This is the fixed half of a tube furnace's hot chamber, at up to 1,200 °C. It insulates and carries the heating coils. 150 a year.

Datum: tube axis, parting plane through it, mid-height.

- Half of a chamber 80 mm across and 200 mm long; a 25 mm tube leaves at both ends.
- Four coils, 7.8 mm across and 177 mm long, parallel to the tube, 47 mm from its axis, at 20° and 60° to each side of straight back. They must face the chamber but never fall into it.
- Coil tails point outward, 88 mm above and below mid-height. From behind, links are welded between neighbouring coils, and a 4 mm lead rod to the lower tail of each outer coil; the rods leave through the back.
- Two 4 mm thermocouples enter from behind at mid-height and 28 mm above.
- A steel cradle 280 mm long: back 90 mm from the axis, flanks 80 mm, at 60°.
- Two clamping strips press 6.5 mm behind the parting plane, their inner edges 75.3 mm from the middle.
- The front seals on the other half.

Alumina fibre board stands the temperature, stores little heat and can be routed without tooling. The block leaves 40 mm of it behind the chamber at the flanks and 50 mm at the back.

The coils decide the grooves. Each opens to the chamber through a mouth only 5 mm wide. From 43.5 mm outward the groove is 8 mm wide and runs through to the back. A 7.8 mm coil is laid in from behind and can't pass the mouth.

At both ends, beyond 83 mm from mid-height, the back is cut away outside a 59 mm radius, so a torch reaches the coil tails. The block needs a separate filler there afterwards. Each groove also needs a strip of fibre board cemented in behind its coil: left open, it would let the coil slide back toward the steel cradle and radiate straight onto it.

The sealing face is 150 x 280 mm. Behind it the block widens, which gives each clamping strip a shoulder about 13 mm wide. The tube passes through 28 mm openings, 1.5 mm clear all round. Thermocouple holes are 4.5 mm. The chamber's end corners are rounded to 6 mm and the front edges to 2 mm, because sharp fibre edges crumble. The front edges of the tube openings are still drawn sharp, and must be rounded to 2 mm as well.

The model, in FreeCAD:

```python
"""Body block."""

from math import cos, radians, sin
import FreeCAD as App
import Part
from FreeCAD import Vector

UP = Vector(0, 0, 1)
REAR = Vector(0, 1, 0)
SHEET = 1.5  # painted steel of the housing
THIN = 1.0  # stainless sheet
FACE = 4
BLOCK_W, BLOCK_H, CHAMBER_D, CHAMBER_L, CHAMBER_R, THROAT_D = 150, 280, 80, 200, 6, 28
BLOCK_CORNER, BLOCK_EDGE = 5, 2
BLOCK_BACK, BLOCK_FLANK, FLANK_ANGLE = 90, 80, 60  # from the axis to its rear face and to its two flanks
STRIP_Y = FACE + SHEET
SHOULDER = STRIP_Y + THIN
GROOVE_ANGLES, MOUTH_W, GROOVE_L = (-60, -20, 20, 60), 5, 188
GROOVE_W, GROOVE_AT = 8, 43.5  # behind its lips a groove is as wide as the coil
CHANNEL_R, CHANNEL_Y, CHANNEL_Z = 59, 18, 83
FILLER_T = BLOCK_H / 2 - CHANNEL_Z
PROBE_HOLE = 4.5
PROBES = [(0, 0), (0, 28)]


def slot(place, length, width, depth):
    """A slot that runs along the y axis of its placement and is extruded along z."""
    r, h = width / 2, (length - width) / 2
    wire = Part.Wire([
        Part.LineSegment(Vector(r, -h, 0), Vector(r, h, 0)).toShape(),
        Part.Arc(Vector(r, h, 0), Vector(0, h + r, 0), Vector(-r, h, 0)).toShape(),
        Part.LineSegment(Vector(-r, h, 0), Vector(-r, -h, 0)).toShape(),
        Part.Arc(Vector(-r, -h, 0), Vector(0, -h - r, 0), Vector(r, -h, 0)).toShape(),
    ])
    return Part.Face(wire).extrude(Vector(0, 0, depth)).transformed(place.toMatrix())


def flank_x(y):
    """Half the width of the chamber block at depth y."""
    return (BLOCK_FLANK - y * cos(radians(FLANK_ANGLE))) / sin(radians(FLANK_ANGLE))


def radial(angle, r=0):
    """A placement that faces outward from the tube's axis, so many degrees from +y toward -x."""
    way = Vector(-sin(radians(angle)), cos(radians(angle)), 0)
    return App.Placement(way * r, App.Rotation(UP.cross(way), UP, way, "ZXY"))


def block_side():
    """The right flank of a chamber block, from its shoulder to its back."""
    return [(flank_x(y), y) for y in (SHOULDER, BLOCK_BACK)]


def block_face():
    """It stands proud of the housing, and seals on the other half's."""
    box = Part.makeBox(BLOCK_W, SHOULDER, BLOCK_H, Vector(-BLOCK_W / 2, 0, -BLOCK_H / 2))
    return box.makeFillet(BLOCK_CORNER, [e for e in box.Edges if abs(e.Length - SHOULDER) < 1e-6])


def chamber():
    cylinder = Part.makeCylinder(CHAMBER_D / 2, CHAMBER_L, Vector(0, 0, -CHAMBER_L / 2))
    rims = [e for e in cylinder.Edges if isinstance(e.Curve, Part.Circle)]
    # The seam is turned to the front, clear of the block
    return cylinder.makeFillet(CHAMBER_R, rims).rotated(Vector(0, 0, 0), UP, -90)


def chamber_block():
    right, r = block_side(), CHAMBER_D / 2
    points = [Vector(x, y, -BLOCK_H / 2) for x, y in right + [(-x, y) for x, y in right[::-1]]]
    block = Part.Face(Part.makePolygon(points + points[:1])).extrude(UP * BLOCK_H)
    block = block.fuse(block_face()).removeSplitter()
    block = block.cut(chamber()).removeSplitter()
    front = min(block.Faces, key=lambda f: f.CenterOfMass.y)
    block = block.makeFillet(BLOCK_EDGE, front.Edges)
    block = block.cut(Part.makeCylinder(THROAT_D / 2, 2 * BLOCK_H, Vector(0, 0, -BLOCK_H)))
    for angle in GROOVE_ANGLES:
        block = block.cut(slot(radial(angle, r / 2), GROOVE_L, MOUTH_W, r))
        # The coil is laid in from the back, and cannot pass the mouth
        block = block.cut(slot(radial(angle, GROOVE_AT), GROOVE_L + GROOVE_W - MOUTH_W, GROOVE_W, BLOCK_BACK))
    # A channel round the back at each end, open for the torch that welds the links to the coils' tails
    for z in (-BLOCK_H / 2, CHANNEL_Z):
        channel = Part.makeBox(2 * BLOCK_W, BLOCK_BACK, FILLER_T, Vector(-BLOCK_W, CHANNEL_Y, z))
        block = block.cut(channel.cut(Part.makeCylinder(CHANNEL_R, FILLER_T, Vector(0, 0, z))))
    return block


result = chamber_block()
for x, z in PROBES:
    result = result.cut(Part.makeCylinder(PROBE_HOLE / 2, BLOCK_BACK, Vector(x, 0, z), REAR))
result = result.removeSplitter()
Part.show(result)
```
